- Carries the control socket on the rear wall of a gas-filled switch tank and turns it to face the ground, so that rain runs off and the cable hangs straight.
- Datum: the wall's outer face and the centre of its 26 mm wire hole. The wall is stainless steel 304, 4 mm thick.
- Socket axis: upright, 66 mm out from the wall, in line with the hole. Its flange seats 26 mm below the hole's centre.
- Socket: body 24 mm across and 8 mm long above the flange; flange 40 mm square and 4 mm thick; four M3 × 8 screws on a 32 mm square; an O-ring in the flange, out to 33 mm diameter.
- Seventeen leads rise from the socket and turn into the hole.
- The inside shares the tank's SF6, at up to 0.5 bar. Nothing may leak, the screw holes included.
- The tank's corner is 31 mm to one side of the axis.
- −30 to +55 °C, IP65; 2,000 a year.

This is a small pressure-tight box, open only toward the tank and at the socket. Investment casting makes it in one piece, so the only welded joint is the one to the wall. The metal is stainless steel 304, as in the wall.

- **Box:** 48 mm square and 90 mm long. Its 4 mm edge radii leave an underside 40 mm wide, which the socket's flange just covers.
- **Walls:** top, sides and end are 4 mm, like the tank, which suits the weld.
- **Floor, 8 mm:** the M3 threads are 5 mm deep, and their drilled holes end about 7 mm in. The last millimetre keeps the gas from the screws. The floor is also as deep as the socket's body.
- **Cavity:** 40 × 36 mm, which gives the leads room to turn. It runs straight back from the wall end, so one core can be drawn out of the wax.
- **Machining:** the underside is cast 1 mm too thick and milled flat to Ra 0.8, because a cast skin is too rough for the O-ring to hold the gas. Then the 24.5 mm socket hole is drilled and the threads are tapped.

The model, in build123d:

```python
"""Socket elbow. Stands on the rear wall along +y and turns the control socket to face the ground.

z points up; the origin lies on the wall's outer face, 2 mm below the centre of the wire hole.
"""

from build123d import *

SIDES = (-1, 1)
PITCH = {3: 0.5, 4: 0.7, 5: 0.8, 6: 1, 8: 1.25, 10: 1.5, 12: 1.75}  # ISO 261 coarse
TAP_RUN_OUT, DRILL_POINT = 3, 0.18  # pitches drilled beyond a thread; diameters that a drill's point adds
ELBOW_W = 48
ELBOW_L = 90
SOCKET_OUT = 66
SOCKET_HOLE = 24.5
TANK_SOCKET_THREAD = 5
TANK_SOCKET_SCREWS = [(16 * u, 16 * v) for u in SIDES for v in SIDES]


def outline(*points, plane=Plane.XY):
    """A polygon; a third number rounds that corner, or chamfers it if negative."""
    with BuildSketch(plane) as sketch:
        Polygon(*[p[:2] for p in points], align=None)
        for p in points:
            if len(p) > 2:
                (fillet if p[2] > 0 else chamfer)(sketch.vertices().sort_by_distance((p[0], p[1], 0))[0], abs(p[2]))
    return sketch.sketch


def half_section(*points):
    """The (radius, z) outline of a round piece."""
    return outline(*points, plane=Plane.XZ)


def discs(d, *places, plane=Plane.XY):
    with BuildSketch(plane) as sketch:
        with Locations(*(places or [(0, 0)])):
            Circle(d / 2)
    return sketch.sketch


def rounded(w, h, r, at=(0, 0), plane=Plane.XY):
    with BuildSketch(plane) as sketch:
        with Locations(at):
            RectangleRounded(w, h, r)
    return sketch.sketch


def tap_drill(d, pitch=None):
    return round(d - (pitch or PITCH[d]) + 0.01, 1)


def tapped_hole(d, depth, plane):
    """A blind thread under a plane, with the tap drill's hole beyond it."""
    core, bottom = tap_drill(d) / 2, -depth - TAP_RUN_OUT * PITCH[d]
    with BuildPart() as hole:
        revolve(half_section((0, 0), (d / 2, 0), (d / 2, -depth), (core, -depth), (core, bottom), (0, bottom - 2 * DRILL_POINT * core)), Axis.Z)
    return plane * hole.part


def underside(z):
    return Plane((0, 0, z), z_dir=(0, 0, -1))


with BuildPart() as elbow:
    extrude(rounded(ELBOW_W, ELBOW_W, 4, plane=Plane.XZ), -ELBOW_L)
    fillet(elbow.edges().group_by(Axis.Y)[-1], 3)
    extrude(rounded(ELBOW_W - 8, ELBOW_W - 12, 3, (0, 2), Plane.XZ), 4 - ELBOW_L, mode=Mode.SUBTRACT)
    fillet(elbow.edges().filter_by_position(Axis.Y, ELBOW_L - 4.1, ELBOW_L - 3.9), 2)
    extrude(discs(SOCKET_HOLE, (0, SOCKET_OUT)), -ELBOW_W, mode=Mode.SUBTRACT)
    with Locations(*[(u, SOCKET_OUT + v) for u, v in TANK_SOCKET_SCREWS]):
        add(tapped_hole(3, TANK_SOCKET_THREAD, underside(-ELBOW_W / 2)), mode=Mode.SUBTRACT)

result = elbow.part
```
